- Lifts a 190 g toy quadcopter together with three other rotors; this one turns clockwise seen from above.
- Thrust: 0.47 N in hover at about 5,400 rpm, for 6 mN·m at most; 0.67 N at 6,500 rpm.
- Datum: body seam on the rotor axis, z up.
- Shaft: hexagon 2.9 mm across flats, from z = 15.1 to 22.7, tapped M1.6 to a depth of 4 mm. The screw is M1.6 x 5 with a 3.2 mm head and a nylon locking patch.
- Below: the bearing tube ends at z = 14.9.
- Around: a guard's inner face, at 64 mm radius at z = 14.8, curving up to 73.2 mm at z = 27.
- Beginners hit things with it, and change it at home with a screwdriver.
- Needed: 60,000 a year, plus spares.

Low power at 0.47 N calls for as much disc as the guard allows: 135 mm, which leaves about 4 mm at the tips. The blades are about 17.5 mm wide near the root and 14 mm at the tip. Their pitch falls from 19° to about 14°, because the tip moves faster.

PP bends in a collision where a stiffer plastic would snap. Its stresses stay low. At 6,500 rpm the spin gives about ρω²R²/2 = 1 MPa. Full thrust bends each root by 0.33 N × 44 mm = 15 N·mm, under 5 MPa in a section 12 x 1.25 mm. A 0.9 mm rib under the blades runs to 24 mm radius and stiffens the root further.

The socket has 0.05 mm of play at its closed end and opens downward with 0.6° of draft. The screw clamps a 1.8 mm floor on the shaft's end, with its head sunk in a well. PP creeps under the head and the clamp slackens, so it is the screw's locking patch that keeps it from backing out. One screw frees the propeller.

Both blades carry a letter A on top near the root, 3 mm high and raised by 0.2 mm; one on each keeps the balance. The two rotors that turn the other way take this propeller's mirror image on the same hexagon, and without letters nothing would tell the two apart. The wrong one pushes down and tips the aircraft over at take-off. The hexagon still takes either, so the letters help only if they are read.

Two other pieces have to match. The mirror image's designer is asked for a B of the same size in place of the A, since a mirrored A still reads as an A. The upper shell's designer is asked for the same letters on top of the arms, 55 mm from the body's centre, where no blade covers them: A at front left and rear right, B on the other two.

The model, in FreeCAD:

```python
"""Propeller CW."""

import math

import FreeCAD as App
import Part
from FreeCAD import Vector

DRAFT = 1
LEAST_DRAFT = 0.6
PLAY = 0.1  # between mouldings that lie in each other
LEAD_IN = 0.3
TUBE_TOP = 14.9
END_PLAY = 0.2
SHAFT_HEX = 2.9
SHAFT_TOP = 22.7
HUB_SCREW_D = 1.6
HUB_SCREW_Z = 24.5
PROP_D, HUB_D, HUB_TOP, HUB_WELL_D = 135, 6.4, 28.4, 3.5
BLADE_LEAD, BLADE_TIP_CORNER = 6, 3
BLADE_TRAIL = ((2.5, BLADE_LEAD), (12, 11.8), (PROP_D / 2, 8))  # radius, width behind the spar line
BLADE_TWIST = ((0, 27.9, 0, 0), (5, 27.6, 7, 0.3), (12, 26.6, 18, 1), (20, 25.6, 19, 1.1), (32, 25, 17.5, 1), (45, 24.8, 16, 0.9), (58, 24.7, 15, 0.8), (70, 24.6, 14, 0.7))  # radius, height, pitch angle, camber
BLADE_T = ((0, 1.3), (20, 1), (70, 0.8))  # radius, thickness
BLADE_CREST, BLADE_HALF_CHORD = 2, 8.5  # of the camber
SPAR_Z, SPAR_R, SPAR_T = 22.4, 24, 0.9
LETTER_R, LETTER_RISE = 12, 0.2  # an A on top of each blade; the mirror image needs a B in its place
LETTER = ((1.4, -1.5), (0.35, 1.5), (-0.35, 1.5), (-1.4, -1.5), (-0.75, -1.5), (-0.56, -0.95), (0.56, -0.95), (0.75, -1.5))
LETTER_EYE = ((0.38, -0.45), (0, 0.65), (-0.38, -0.45))
UP = Vector(0, 0, 1)


def tan(degrees):
    return math.tan(math.radians(degrees))


def prism(points, direction):
    return Part.Face(Part.makePolygon(points + points[:1])).extrude(direction)


def pin(d, root, tip, slope=DRAFT):
    """A round boss, or the hole that a core pin leaves: d across at the height tip, and wider by its draft toward root."""
    height, base = abs(tip - root), Vector(0, 0, min(root, tip))
    if slope:
        radii = (d / 2 + height * tan(slope), d / 2)[:: 1 if root < tip else -1]
        shape = Part.makeCone(*radii, height, base)
    else:
        shape = Part.makeCylinder(d / 2, height, base)
    return shape.rotated(Vector(), UP, 37)


def pad(length, width, root, tip, slope=DRAFT):
    """A bar along x: length x width at the height tip, and its sides wider by their draft toward root."""
    a, b = width / 2, width / 2 + abs(tip - root) * tan(slope)
    profile = [Vector(-length / 2, y, z) for y, z in ((-a, tip), (a, tip), (b, root), (-b, root))]
    return prism(profile, Vector(length, 0, 0))


def sampled(points):
    """Points on the smooth curve through points, level at its ends."""
    line = Part.BSplineCurve()
    line.interpolate(Points=[Vector(x, y, 0) for x, y in points], InitialTangent=Vector(1, 0, 0), FinalTangent=Vector(1, 0, 0))
    return line.discretize(Number=401)


def along(line, x):
    """The height of a sampled curve at x."""
    k = next((k for k in range(1, len(line)) if line[k].x >= x), len(line) - 1)
    p, q = line[k - 1], line[k]
    return p.y + (q.y - p.y) * (x - p.x) / (q.x - p.x)


TWIST_LINES = [sampled([(row[0], row[k]) for row in BLADE_TWIST]) for k in (1, 2, 3)]
THICKNESS_LINE = sampled(BLADE_T)


def blade_height(x, y):
    """The blades' middle surface; they lie along x and turn clockwise seen from above."""
    r, behind = abs(x), y if x > 0 else -y
    height, pitch, camber = (along(line, r) for line in TWIST_LINES)
    return height - tan(pitch) * behind - camber * ((behind - BLADE_CREST) / BLADE_HALF_CHORD) ** 2


def blade_top(x, y):
    return blade_height(x, y) + along(THICKNESS_LINE, abs(x)) / 2


def blade_bottom(x, y):
    return blade_height(x, y) - along(THICKNESS_LINE, abs(x)) / 2


def bezier(*poles):
    curve = Part.BezierCurve()
    curve.setPoles(list(poles))
    return curve.toShape()


def blade_sheet(above, below, width=BLADE_TRAIL[1][1] + 2):
    """A twisted sheet wider than both blades, between the heights above(x, y) and below(x, y)."""
    reach = BLADE_TWIST[-1][0]
    sections = []
    for x in (reach * k / 20 for k in range(-20, 21)):
        upper, lower = ([Vector(x, y, height(x, y)) for y in (-width, 0, width)] for height in (above, below))
        curves = [bezier(a, b * 2 - (a + c) / 2, c) for a, b, c in (upper, lower[::-1])]
        sections.append(Part.Wire([curves[0], Part.makeLine(upper[-1], lower[-1]), curves[1], Part.makeLine(lower[0], upper[0])]))
    return Part.makeLoft(sections, True, False, False, 8)


def make_propeller_cw():
    neck, tip = TUBE_TOP + END_PLAY, PROP_D / 2 - LEAD_IN

    ridge = [(x, blade_height(x, 0)) for x in (-SPAR_R, -SPAR_R / 2, 0, SPAR_R / 2, SPAR_R)]
    outline = [(HUB_D / 2, SPAR_Z), (SPAR_R - 4, ridge[0][1] - 1.5), *ridge[::-1], (4 - SPAR_R, ridge[0][1] - 1.5), (-HUB_D / 2, SPAR_Z)]
    spar = prism([Vector(x, -SPAR_T, z) for x, z in outline], Vector(0, 2 * SPAR_T, 0))
    spar = spar.common(pad(PROP_D, SPAR_T, HUB_TOP, SPAR_Z - 1))

    # the letters follow the blades' upper face
    letter, eye = (prism([Vector(LETTER_R + x, y, 0) for x, y in points], UP * (2 * HUB_TOP)) for points in (LETTER, LETTER_EYE))
    letter = letter.cut(eye).common(blade_sheet(lambda x, y: blade_top(x, y) + LETTER_RISE, blade_height))

    blade = [(tip, -BLADE_LEAD), (tip, BLADE_TRAIL[-1][1]), *BLADE_TRAIL[1::-1]]
    plan = prism([Vector(x, y, 0) for x, y in blade] + [Vector(-x, -y, 0) for x, y in blade], UP * (2 * HUB_TOP))
    corners = [e for e in plan.Edges if e.BoundBox.ZLength > HUB_TOP and abs(e.CenterOfMass.x) > BLADE_TRAIL[1][0] + 1]
    plan = plan.makeFillet(BLADE_TIP_CORNER, corners)
    corners = [e for e in plan.Edges if e.BoundBox.ZLength > HUB_TOP and abs(e.CenterOfMass.x) < BLADE_TRAIL[1][0] + 1]
    plan = plan.makeFillet(2 * BLADE_TIP_CORNER, corners)

    propeller = blade_sheet(blade_top, blade_bottom).common(plan)
    propeller = propeller.fuse(spar)
    propeller = propeller.fuse(letter).fuse(letter.rotated(Vector(), UP, 180))
    propeller = propeller.fuse(pin(HUB_D, BLADE_TWIST[0][1] - PLAY, neck, LEAST_DRAFT)).removeSplitter()
    propeller = propeller.cut(pin(HUB_WELL_D, HUB_TOP + 1, HUB_SCREW_Z))
    propeller = propeller.cut(pin(HUB_SCREW_D + 2 * PLAY, HUB_SCREW_Z, SHAFT_TOP, 0))

    # a hexagon is what three bars have in common
    bar = pad(HUB_D, SHAFT_HEX + PLAY / 2, neck, SHAFT_TOP, LEAST_DRAFT)
    socket = bar.common(bar.rotated(Vector(), UP, 60)).common(bar.rotated(Vector(), UP, 120))
    return propeller.cut(socket)


result = make_propeller_cw()
Part.show(result)
```
